- Left runner and scrollwork of a toy sledge that carries a standing figure.
- Datum: axis of the front peg at the runner's middle plane; X to the rear, Y up, Z outward to the left.
- The base has two pegs, 2.4 mm across and 4.8 mm long with a 0.3 mm chamfer at the tip, at X 0 and 28. They start from its wall at Z -5.8.
- The floor is 5.9 mm below the pegs.
- A wheel axle for another build passes at X 9.7, Y -2.7 and needs a 2.7 mm hole.
- A child pulls the side off again: 50 N at most.
- Load: about 0.1 N of weight.
- Should look like a carved sleigh, up to 65 mm long and 40 mm high.
- Dry use, 0 to 50 °C. 100,000 a year.

The load is trivial, so looks, moulding and the pull-off force shape this piece. I mould it in ABS, parted on its middle plane. The scroll is 3.6 mm thick at its 1.3 mm rim, with a 1.6 mm web between, so the outline reads as carved and is free of thick sections that would sink. The barb behind the axle hole lies outside the sunk field: left solid, it would be 3.6 mm thick and about 4.7 mm across, and its faces would sink. So it has a pocket 2 mm across and 1 mm deep in each face at X 13.4, Y -2.1, which leaves a 1.6 mm web and a 1.3 mm rim. Two raised curls on each face continue the pattern.

Two bosses, 4.5 mm across at their tips, reach in to the base's wall. Their bores clear the pegs, and crush ribs do the gripping. The ribs start 2.8 mm down, so only 1.7 mm of each peg is held: five ribs x 1.7 mm x about 4 N a millimetre gives 34 N. The rear bore is a slot 0.25 mm longer than it is wide, which takes up error in the 28 mm pitch. The axle hole has its own 1 mm ring of wall.

The model, in FreeCAD:

```python
"""Left side."""

import math

import FreeCAD as App
import Part
from FreeCAD import Vector

RIB = 1.0
DRAFT = 1.5
CRUSH, CRUSH_ROOM = 0.14, 0.08  # a press hole lies under its peg across its crush ribs, and over it between them
CRUSH_R, CRUSH_CREST = 0.1, 0.02  # a half round rib with this much off its crest yields at about 12 N a mm: 4 N a mm to push on
FLOAT = 0.25  # the second hole of a pair is this much longer, toward the first
EYE_LEAD = 0.2
SIDE_PEG_D = 2.4
SIDE_PEG_LENGTH = 4.8
SIDE_PEG_PITCH = 28
SIDE_PEG_FREE = 2.8  # the ribs grip only the pegs' tips, so that a side goes on and off with about 35 N
SIDE = [(-14.6, 7), (-13.8, 11), (-11, 13), (-8.2, 13.5), (-7.5, 15), (-7.8, 18), (-6.5, 20.7), (-3, 21.7), (1, 21.3), (3.8, 21.8), (6.3, 25.3), (9.3, 28.8), (12.7, 30),
        (16.3, 28.3), (18.6, 24), (19.1, 19), (17.8, 13.8), (14.8, 10.5), (10.5, 9.4), (7.4, 10), (6.4, 11.5), (7.6, 13.3), (8.5, 15.2), (7.3, 16.8), (4.6, 16.3), (2.3, 13.8),
        (1.8, 10.3), (3.3, 7.2), (7, 5.2), (11.5, 5.4), (15.5, 8), (19, 9.9), (21.3, 9), (23, 6.2), (25.5, 4.4), (28.5, 4.8), (31, 5.3), (32.7, 3.3), (34.3, 0.6), (37, -0.4),
        (41.5, 0.2), (44, -1.1), (42.6, -3.3), (38.5, -5.2), (33, -5.9), (28, -4.7), (23, -2.2), (18, -0.7), (15.8, -0.9), (16, -1.9), (17.3, -2.7), (16.5, -3.8), (13, -4.6),
        (10, -5.5), (7.7, -4.7), (6, -2.9), (3.7, -2.5), (1.5, -4), (-1.5, -5.6), (-4, -5.9), (-9, -4.2), (-12.5, 0)]
SIDE_FIELD = [*SIDE[:48], (14.5, -0.9), (11, -1.5), *SIDE[55:]]  # the sunk field leaves out the axle's eye and its barb
CURLS = [[(-8.4, 12.3), (-6, 12), (-3.3, 10.6), (-0.5, 7.5), (0.1, 4.3), (-1.6, 1.9), (-4.8, 1.6), (-8, 3.3), (-9.2, 6.2), (-7.6, 7.9), (-5.2, 6.8)],
         [(25, 3.4), (22.9, 3.6), (21.8, 2.2), (23.2, 0.3), (25.6, -1.6), (27.6, -3.3)]]
SIDE_HALF, SIDE_RIM, SIDE_WEB_HALF, CURL_W = 1.8, 1.3, 0.8, 1.5
SIDE_SOCKET_D, SIDE_SOCKET_END = 4.5, 5.8
AXLE_HOLE_AT, AXLE_HOLE_D = (9.7, -2.7), 2.7
BARB_POCKET_AT, BARB_POCKET_D = (13.4, -2.1), 2  # cores the barb behind the axle's eye from each face, so that it doesn't sink


def step(point, length, angle):
    return point[0] + length * math.cos(math.radians(angle)), point[1] + length * math.sin(math.radians(angle))


def aim(start, end):
    return math.degrees(math.atan2(end[1] - start[1], end[0] - start[0]))


def headings(spots):
    """The way that a smooth closed curve runs at each of its points."""
    chords = [b - a for a, b in zip(spots, spots[1:] + spots[:1])]
    return [(a / a.Length**2 + b / b.Length**2).normalize() for a, b in zip(chords[-1:] + chords[:-1], chords)]


def spline(points, start, end, knots):
    """A cubic edge through the points at the given knots, with these derivatives at its ends."""
    count = len(points)
    spans = [b - a for a, b in zip(knots, knots[1:])]
    chords = [(q - p) / h for p, q, h in zip(points, points[1:], spans)]
    slopes = [start] + chords[1:] + [end]
    # The inner slopes that keep the curvature continuous
    for _ in range(50):
        for i in range(1, count - 1):
            h, k = spans[i - 1], spans[i]
            slopes[i] = ((chords[i - 1] * k + chords[i] * h) * 3 - slopes[i - 1] * k - slopes[i + 1] * h) / (2 * (h + k))
    poles = [points[0]]
    for i, h in enumerate(spans):
        poles += [points[i] + slopes[i] * (h / 3), points[i + 1] - slopes[i + 1] * (h / 3)]
    poles.append(points[-1])
    curve = Part.BSplineCurve()
    curve.buildFromPolesMultsKnots(poles, [4] + [2] * (count - 2) + [4], knots, False, 3)
    for i in range(2, count):
        curve.removeKnot(i, 1, 1e-6)
    return curve.toShape()


def contour(points, inset=0.0, z=0.0):
    """A smooth closed wire through the points at height z, drawn in by inset."""
    spots = [Vector(p[0], p[1], z) for p in points]
    normal = Vector(0, 0, math.copysign(1, sum(a.x * b.y - a.y * b.x for a, b in zip(spots, spots[1:] + spots[:1]))))
    moved = [spot + normal.cross(way) * inset for spot, way in zip(spots, headings(spots))]
    ring, ways = moved + moved[:1], headings(moved)
    ways = ways + ways[:1]
    run = [0.0]
    for a, b in zip(spots, spots[1:] + spots[:1]):
        run.append(run[-1] + (b - a).Length)
    pace = [(q - p).Length / (b - a) for p, q, a, b in zip(ring, ring[1:], run, run[1:])]
    joints = [*range(0, len(spots) - 1, 4), len(spots)]
    return Part.Wire([spline(ring[a:b + 1], ways[a] * pace[a], ways[b] * pace[b - 1], run[a:b + 1])
                      for a, b in zip(joints, joints[1:])])


def pillow(points, height, edge=0.5):
    """Sections of a moulded pad: its wall leaves the base with draft and rounds in to a flat top."""
    last, sections = math.radians(75), []
    for k in range(6):
        rise = height * math.sin(last * k / 5) / math.sin(last)
        share = (1 - math.cos(last * k / 5)) / (1 - math.cos(last))
        sections.append(contour(points, rise * math.tan(math.radians(DRAFT)) + share * edge, rise))
    return sections


def stroke(line, width, z=0.0):
    """A band of even width with round ends along a curved line."""
    ways = [aim(a, b) for a, b in zip(line[:1] + line[:-1], line[1:] + line[-1:])]
    left, right = ([step(p, width / 2, way + side) for p, way in zip(line, ways)] for side in (90, -90))
    tip, root = ([step(p, width / 2, way + k) for k in (45, 0, -45)] for p, way in ((line[-1], ways[-1]), (line[0], ways[0] + 180)))
    return contour(left + tip + right[::-1] + root, z=z)


def lead_in(diameter, size):
    """The 45 degree chamfer at a hole's mouth on z = 0, which runs on through any ribs; the hole goes up."""
    mouth, depth = diameter / 2 + size, size + CRUSH
    return Part.makeCone(mouth, mouth - depth, depth)


def boss(diameter, tip, root, at):
    """A round boss with draft, of this diameter at its tip and growing toward its root."""
    height = root - tip
    return Part.makeCone(diameter / 2, diameter / 2 + height * math.tan(math.radians(DRAFT)), height, Vector(*at, tip))


def ribbed_hole(peg, depth, slot=False, free=0.0, lead=0.0):
    """A press hole up from z = 0: its bore clears the peg, and three crush ribs alone grip it.

    The ribs begin so far from the mouth as is left free, and lead is the mouth's chamfer.
    The second hole of a pair is a slot with two ribs, in which the peg floats along X.
    """
    bore = peg + CRUSH_ROOM
    if slot:
        x, r = FLOAT / 2, bore / 2
        outline = Part.Wire([
            Part.LineSegment(Vector(-x, -r, 0), Vector(x, -r, 0)).toShape(),
            Part.Arc(Vector(x, -r, 0), Vector(x + r, 0, 0), Vector(x, r, 0)).toShape(),
            Part.LineSegment(Vector(x, r, 0), Vector(-x, r, 0)).toShape(),
            Part.Arc(Vector(-x, r, 0), Vector(-x - r, 0, 0), Vector(-x, -r, 0)).toShape(),
        ])
        hole = Part.Face(outline).extrude(Vector(0, 0, depth))
        angles = (90, 270)
    else:
        hole = Part.makeCylinder(bore / 2, depth)
        angles = (0, 120, 240)
    core = Part.makeCylinder((peg - CRUSH) / 2, depth, Vector(0, 0, free))
    for angle in angles:
        at = step((0, 0), (peg - CRUSH) / 2 + CRUSH_R - CRUSH_CREST, angle)
        hole = hole.cut(Part.makeCylinder(CRUSH_R, depth, Vector(*at, free)).cut(core))
    if lead:
        hole = hole.fuse(lead_in(bore, lead)).removeSplitter()
    return hole


def make_left_side():
    """Drawn about its front socket, X toward its tail and the sockets toward -Z."""
    half = Part.makeLoft(pillow(SIDE, SIDE_HALF, 0.35), True, False, False, 8)
    half = half.cut(Part.Face(contour(SIDE_FIELD, SIDE_RIM, SIDE_WEB_HALF)).extrude(Vector(0, 0, SIDE_HALF)))
    for curl in CURLS:
        band = Part.Face(stroke(curl, CURL_W, SIDE_WEB_HALF))
        half = half.fuse(band.extrude(Vector(0, 0, SIDE_HALF - SIDE_WEB_HALF - 0.1))).removeSplitter()
    half = half.fuse(Part.makeCylinder(AXLE_HOLE_D / 2 + RIB, SIDE_HALF - 0.1, Vector(*AXLE_HOLE_AT, 0))).removeSplitter()
    half = half.cut(boss(BARB_POCKET_D, SIDE_WEB_HALF, SIDE_HALF + 1, BARB_POCKET_AT))
    side = half.fuse(half.mirror(Vector(0, 0, 0), Vector(0, 0, 1))).removeSplitter()
    for x in (0, SIDE_PEG_PITCH):
        side = side.fuse(boss(SIDE_SOCKET_D, -SIDE_SOCKET_END, -SIDE_WEB_HALF, (x, 0))).removeSplitter()
    for x, slot in ((0, False), (SIDE_PEG_PITCH, True)):
        hole = ribbed_hole(SIDE_PEG_D, SIDE_PEG_LENGTH + 0.1, slot, SIDE_PEG_FREE, EYE_LEAD)
        side = side.cut(hole.translated(Vector(x, 0, -SIDE_SOCKET_END)))
    side = side.cut(Part.makeCylinder(AXLE_HOLE_D / 2, 2 * SIDE_HALF, Vector(*AXLE_HOLE_AT, -SIDE_HALF)))
    return side.removeSplitter()


result = make_left_side()
Part.show(result)
```
